A child switches the toy on with this knob, which works a small slide switch inside. Datum: the switch's middle on the circuit board's top; x outward through the case wall, y along the travel, z up (mm).

The switch's body ends at x 1.8. Its lever, 1.5 square, lies at z 1 to 2.5, reaches x 3.8 and moves 1 mm to each side of y 0.

The case wall stands from x 3.4 to 5.8. It has a notch from y -7.5 to 7.5, which begins at z 0.4 and is covered from z 5.4 upward. The notch must stay shut in both positions, so that no crumbs or clips reach the board. The knob has to be easy to find with a fingertip. There is no room for a fastener. One per toy, 100,000 a year.

The notch is 15 long and the travel is 2, so the slider has to be its own shutter. A plate 19.5 long still overlaps the notch's edge by 1.25 at either end of the travel. It is 1.25 thick and runs between the switch's body and the wall, from z 0.1 to 5.2. Switch, wall, board and cover trap it, so it needs no fastener.

The knob is 4.4 wide and stands 3 mm proud of the wall, enough for a fingertip. Its underside, at z 0.6, clears the notch's floor by 0.2.

A slot 1.6 wide and open below drops over the 1.5 lever, so assembly is one downward move with little lost motion. The slot runs on into the knob, past the lever's tip. This leaves walls of 1.4 to 1.5 beside it and 2.2 above, where a solid knob could sink.

Without a web, this slot would keep the notch from being shut. It is open below outside the wall, from x 5.8 to 7.3, and would leave 0.6 free between the notch's floor and the lever, so small crumbs and thin wire could reach the board. A web 1.2 thick therefore crosses the slot, from x 4.1 to 5.3 and down to the knob's underside at z 0.6. The web clears the lever's tip by 0.3 and leaves only the gap of 0.2 over the notch's floor.

It is an ABS injection moulding.

The part in build123d (millimetres):

```python
"""Switch slider. The power switch's knob, on a plate that shuts its notch; x runs outward from the switch's middle, z up from the board."""

import math
from build123d import *

THIN = 1.5
DRAFT = 1.0
RIB_DRAFT = 0.5
NOTCH_Z = 96
BOARD_T = 1.2
MAIN_BOARD_Z = 94.4
KEYPAD_Z = 101
LEVER_W = 1.5
SLIDER_X, SLIDER_L, KNOB_W, KNOB_X = (1.95, 3.2), 19.5, 4.4, 8.8  # from the switch's middle; the knob stands 3 proud of the case wall
SLIDER_Z, KNOB_Z, SLIDER_SLOT_H = 0.1, NOTCH_Z - MAIN_BOARD_Z - BOARD_T + 0.2, 3  # from the board
WEB_X = (4.1, 5.3)  # it shuts the slot between the lever's tip and the wall's outer face
CUT = Mode.SUBTRACT


def tan(degrees):
    return math.tan(math.radians(degrees))


def outline(corners, inset=0.0, z=0.0):
    """A closed outline through corners (x, y) or (x, y, radius), moved inward by inset."""
    points = [Vector(c[0], c[1], z) for c in corners]
    if sum(a.cross(b).Z for a, b in zip(points, points[1:] + points[:1])) < 0:
        return outline(corners[::-1], inset, z)
    runs = []
    for k, (point, corner) in enumerate(zip(points, corners)):
        come, go = (point - points[k - 1]).normalized(), (points[(k + 1) % len(points)] - point).normalized()
        turn = math.atan2(come.cross(go).Z, come.dot(go))
        inward = Vector(-come.Y - go.Y, come.X + go.X).normalized()
        point += inward * inset / math.cos(turn / 2)
        radius = max(corner[2] - math.copysign(1, turn) * inset, 0.2) if len(corner) > 2 and corner[2] else 0
        reach = radius * abs(math.tan(turn / 2))
        runs.append((point - come * reach, point + inward * math.copysign(radius / math.cos(turn / 2) - radius, turn), point + go * reach, radius))
    edges = []
    for k, (start, middle, end, radius) in enumerate(runs):
        edges += [Edge.make_three_point_arc(start, middle, end)] if radius else []
        edges.append(Edge.make_line(end, runs[(k + 1) % len(runs)][0]))
    return Wire(edges)


def rectangle(x0, x1, y0, y1, r=0):
    return [(x0, y0, r), (x1, y0, r), (x1, y1, r), (x0, y1, r)]


def prism(corners, z0, z1, draft=DRAFT, inset=0.0, on=Plane.XY):
    """The outline at z0, extruded to z1 and narrowing on its way."""
    if not draft:
        return on * Solid.extrude(Face(outline(corners, inset, z0)), (0, 0, z1 - z0))
    return on * Solid.make_loft([outline(corners, inset, z0), outline(corners, inset + abs(z1 - z0) * tan(draft), z1)], ruled=True)


def block(x0, x1, y0, y1, z0, z1):
    return Solid.make_box(x1 - x0, y1 - y0, z1 - z0, Plane((x0, y0, z0)))


top = KEYPAD_Z - MAIN_BOARD_Z - BOARD_T - 0.2
with BuildPart() as slider:
    add(prism(rectangle(*SLIDER_X, -SLIDER_L / 2, SLIDER_L / 2), SLIDER_Z, top, RIB_DRAFT))
    add(prism(rectangle(SLIDER_X[1] - 0.8, KNOB_X, -KNOB_W / 2, KNOB_W / 2, 0.6), KNOB_Z, top, RIB_DRAFT))
    add([block(x0, x1, -(LEVER_W + 0.1) / 2, (LEVER_W + 0.1) / 2, 0, SLIDER_SLOT_H) for x0, x1 in ((0, WEB_X[0]), (WEB_X[1], KNOB_X - THIN))], mode=CUT)  # the slot, on both sides of its web

result = slider.part
```
